This closes the right shoulder gearbox of a robot arm and carries its outer bearings and motor. 1,000 a year.

Datum: the frame's joint face on the output axis, z outward, x toward the motor. In use x points down, leaning 23° back.
- Joint rim: 27 wide, 168 radius round the output axis, 84 round the motor. Two 8 mm dowels at radius 154, at 104.5° and 255.5°.
- Output bearing: 100 mm ring, z = 28 to 48. Its wheel, 277 across, reaches z = 10.
- Counter shaft at x = 151.4: 47 mm ring, z = 31 to 46.3; wheel 162 across, z = 12 to 30. Both rings need 1 mm shims behind them.
- Motor at x = 239.4, face at z = 55: 80 mm spigot, four M8 at 45° on a 130 circle. It slides 0.2 mm to set gear play.

Output gear force: 5.6 kN. Oil-filled. The left gearbox holds the same train, turned over.

Gear force and bearing seats call for a stiff shell, and the domed shape calls for casting. I use grey iron, sand cast. Both gearboxes hold the same train, so one pattern can serve both sides if the oil holes allow it. The casting therefore has two filling bosses, and this cover is tapped M16 in the one that lies uppermost here, about 76 mm above the output axis. The drain is at the low end.

Both bearing seats and the dowel holes are cut from the joint side, so they line up. One dowel hole is round. The other is a slot 9 mm long, which takes up the scatter in the dowels' distance.

The motor's bore is 80.5 mm, and this lets the motor slide until the teeth mesh with the right play.

The dome's crown is 7.5 mm thick after milling. A ring boss hangs from it round the output bearing. Thirteen M8 screws hold the rim, with their heads in milled pockets, 23 mm across. At x = 195, y = ±89 that width would leave only 2.6 mm of iron to the counter wheel's room, too little for a cored wall that holds oil. These two pockets are therefore 18 mm across, which leaves 5.1 mm and still clears the 13 mm heads.

The model, in CadQuery:

```python
"""Right domed cover."""

import math
import cadquery as cq

LEAD_IN = 0.5
FIT = 0.01
SLIDE = 0.25
DOWEL_SLOT = (0.02, 1)  # what slips over two dowels has a round hole for the first and a slot for the second, this much wider (F8) and longer than the dowel
PITCH = {5: 0.8, 8: 1.25, 10: 1, 16: 1.5}  # M10 and M16 are the fine threads of plugs
CLEARANCE = {8: 9}


def polar(r, angle):
    return r * math.cos(math.radians(angle)), r * math.sin(math.radians(angle))


def ring(r, count, first=0):
    return [polar(r, first + 360 * k / count) for k in range(count)]


BEARINGS = {
    "Hub bearing": ("taper roller bearing 32914", 70, 100, 20, 490),
    "Counter bearing": ("taper roller bearing 30204", 20, 47, 15.25, 120),
}
SHIM_T = 1
COUNTER_X = 1.75 * (157 + 16) / 2  # module and teeth of the output gear and the counter pinion
MOTOR_X = COUNTER_X + 1 * (161 + 15) / 2  # the same of the counter gear and the main pinion
SEAM_Z = 190
COUNTER_OUTER_Z = 221
HUB_BEARING_Z = 218
ROOM_Z = 222
MOTOR_Z = 245
HUB_SHIM_Z, COUNTER_SHIM_Z = HUB_BEARING_Z + BEARINGS["Hub bearing"][3], COUNTER_OUTER_Z + BEARINGS["Counter bearing"][3]
MAIN_FLANGE = 116
MAIN_SPIGOT = 80
MAIN_MOTOR_SCREWS = ring(65, 4, 45)
PEAR = [(0, 168), (MOTOR_X, 84)]  # outline of a shoulder gearbox
COVER_SCREWS = [polar(153, 180 + k * 33.5) for k in range(-3, 4)] + [(x, side * y) for x, y in ((115, 120), (195, 89), (MOTOR_X + 66, 27)) for side in (1, -1)]
NEAR_SCREWS, FAR_SCREWS = COVER_SCREWS[9:11], COVER_SCREWS[:9] + COVER_SCREWS[11:]  # the near two stand close to the counter wheel's room, in narrower pockets
COVER_DOWELS = [polar(154, 180 + side * 75.5) for side in (1, -1)]
COVER_SEAT, COVER_TOP, COVER_DISC = 17, 60, 156
COVER_PLUG, COVER_BOSS, COVER_DRAIN = polar(118, 90), polar(112, 250), (MOTOR_X + 71, 0)
COVER_THREADS = ring(88, 3, 60)


def belt(z, first, second):
    """The outline at height z that a belt spans round two circles (x, r) on the x axis."""
    (x0, r0), (x1, r1) = first, second
    c = (r0 - r1) / (x1 - x0)
    s = math.sqrt(1 - c * c)
    return (
        cq.Workplane("XY", origin=(0, 0, z))
        .moveTo(x0 + r0 * c, r0 * s)
        .threePointArc((x0 - r0, 0), (x0 + r0 * c, -r0 * s))
        .lineTo(x1 + r1 * c, -r1 * s)
        .threePointArc((x1 + r1, 0), (x1 + r1 * c, r1 * s))
        .close()
    )


def blend(body, feature, radius, count=None):
    """Adds a feature and rounds the inside corners where it meets the body: all of them, or the longest few."""
    joined = body.union(feature)

    def shared(edge):
        point = cq.Vertex.makeVertex(*edge.positionAt(0.5).toTuple())
        return all(point.distance(shape) < 1e-3 for shape in (body.val(), feature.val()))

    corners = sorted(filter(shared, joined.edges().vals()), key=lambda edge: edge.Length(), reverse=True)
    return joined.newObject(corners[:count]).fillet(radius)


def posts(d, points, z0, z1):
    return cq.Workplane("XY", origin=(0, 0, z0)).pushPoints(points).circle(d / 2).extrude(z1 - z0)


def spun(*corners):
    """The solid that corners (r, z) or (r, z, radius) sweep about z."""
    points = [cq.Vector(c[0], c[1], 0) for c in corners]
    outline = cq.Workplane("XZ").moveTo(*corners[0])
    for k, corner in enumerate(corners[1:], 1):
        if len(corner) == 2:
            outline = outline.lineTo(*corner)
            continue
        here, radius = points[k], corner[2]
        back, on = (points[k - 1] - here).normalized(), (points[(k + 1) % len(points)] - here).normalized()
        half = back.getAngle(on) / 2
        leg, rise = radius / math.tan(half), radius / math.sin(half) - radius
        start, middle, end = here + back * leg, here + (back + on).normalized() * rise, here + on * leg
        outline = outline.lineTo(start.x, start.y).threePointArc((middle.x, middle.y), (end.x, end.y))
    return outline.close().revolve(360, (0, 0, 0), (0, 1, 0))


def seat(d, mouth, floor):
    """A bore to a fit, with a lead-in, between two heights."""
    r, out = d / 2, math.copysign(LEAD_IN, mouth - floor)
    return spun((0, mouth + out), (r + 2 * LEAD_IN, mouth + out), (r, mouth - out), (r, floor), (0, floor))


def tapped(points, z, d, depth):
    """Threaded holes down from z, with the drilled holes under the threads."""
    drill, end = round((d - PITCH[d]) * 20 + 0.01) / 20, depth + 2 * PITCH[d]
    hole = spun((0, z), (d / 2, z), (d / 2, z - depth), (drill / 2, z - depth), (drill / 2, z - end), (0, z - end - 0.3 * drill)).val()
    return cq.Workplane("XY").newObject([hole.moved(cq.Location((x, y, 0))) for x, y in points])


# casting
roof, boss = ROOM_Z - SEAM_Z, HUB_BEARING_Z - 5 - SEAM_Z
motor_face = MOTOR_Z - SEAM_Z

cover = belt(0, *PEAR).extrude(15).faces(">Z").edges().fillet(4)
cover = cover.union(spun((0, 5), (163, 5), (163, 16), (143, 48, 45), (96, COVER_TOP + 1, 60), (0, COVER_TOP + 1)))
shoulder = belt(10, (60, 141), (MOTOR_X, 78)).extrude(31, taper=14).faces(">Z").edges().fillet(16)
cover = blend(cover, shoulder, 6, 2)

flange = (
    cq.Workplane("XY", origin=(MOTOR_X, 0, 20))
    .rect(MAIN_FLANGE + 4, MAIN_FLANGE + 4)
    .extrude(motor_face - 20)
    .edges("|Z")
    .fillet(16)
)
cover = cover.union(flange)
cover = cover.union(posts(72, [(COUNTER_X, 0)], 20, motor_face - 0.5).faces(">Z").edges().fillet(4))
cover = blend(cover, posts(44, [COVER_BOSS], 40, COVER_TOP + 2).faces(">Z").edges().fillet(7), 6)
cover = cover.union(posts(32, [COVER_PLUG], 35, COVER_TOP - 3))

cover = cover.cut(
    spun((0, -5), (141, -5), (141, 11), (132, 18), (124, 40, 14), (92, 51, 20), (58, 51, 5), (58, boss), (45, boss), (45, 51), (0, 51))
)
cover = cover.union(posts(71, [(COUNTER_X, 0)], roof, 50))
cover = cover.cut(belt(-5, (COUNTER_X, 85), (MOTOR_X, 37)).extrude(roof + 5).faces(">Z").edges().fillet(3))
cover = cover.cut(posts(72, [(MOTOR_X, 0)], 0, 65))

# hub bearing: a spot face and a tight bore
mouth = HUB_BEARING_Z - 4 - SEAM_Z
cover = cover.cut(posts(100 + 8, [(0, 0)], mouth - 3, mouth))
cover = cover.cut(seat(100 - FIT, mouth, HUB_SHIM_Z + SHIM_T - SEAM_Z))

# counter bearing: its shim lies on the floor, and the relief leaves the inner ring free
mouth, floor = roof + 1, COUNTER_SHIM_Z + SHIM_T - SEAM_Z
cover = cover.cut(posts(47 + 8, [(COUNTER_X, 0)], mouth - 3, mouth))
cover = cover.cut(seat(47 - FIT, mouth, floor).translate((COUNTER_X, 0, 0)))
cover = cover.cut(posts(38, [(COUNTER_X, 0)], floor - 0.01, floor + 1))

# motor
cover = cover.cut(seat(MAIN_SPIGOT + 2 * SLIDE, motor_face, motor_face - 10).translate((MOTOR_X, 0, 0)))
cover = cover.cut(tapped([(MOTOR_X + x, y) for x, y in MAIN_MOTOR_SCREWS], motor_face, 8, 15))

# disc on the top
cover = cover.cut(posts(COVER_DISC, [(0, 0)], COVER_TOP - 1.5, COVER_TOP + 2))
cover = cover.cut(posts(12, COVER_THREADS, COVER_TOP, COVER_TOP + 1.5))
cover = cover.cut(tapped(COVER_THREADS, COVER_TOP, 5, 4))

# screws and dowels
cover = cover.cut(posts(23, FAR_SCREWS, COVER_SEAT, COVER_SEAT + 42))
cover = cover.cut(posts(18, NEAR_SCREWS, COVER_SEAT, COVER_SEAT + 42))  # 18 leaves 5.1 of iron to the room
cover = cover.cut(posts(CLEARANCE[8], COVER_SCREWS, -1, COVER_SEAT + 1))
cover = cover.cut(posts(20, COVER_DOWELS, COVER_SEAT, COVER_SEAT + 42))
cover = cover.cut(posts(8, COVER_DOWELS[:1], -1, COVER_SEAT + 1))
# the slot points to the first dowel: it keeps the piece from turning, and takes up the scatter of their distance
width, length = (8 + more for more in DOWEL_SLOT)
cover = cover.cut(
    cq.Workplane("XY", origin=(0, 0, -1)).pushPoints(COVER_DOWELS[1:]).slot2D(length, width, 90).extrude(COVER_SEAT + 2)
)

# fill plug
cover = cover.cut(posts(26, [COVER_BOSS], COVER_TOP, COVER_TOP + 6))
cover = cover.cut(tapped([COVER_BOSS], COVER_TOP, 16, 26))

# drain plug
cover = cover.cut(posts(20, [COVER_DRAIN], COVER_SEAT, COVER_SEAT + 42))
cover = cover.cut(tapped([COVER_DRAIN], COVER_SEAT, 10, 13))
cover = cover.cut(posts(24, [(COVER_DRAIN[0] - 10, 0)], -1, 6))  # the recess leads the oil from the sump to the drain plug

result = cover
```
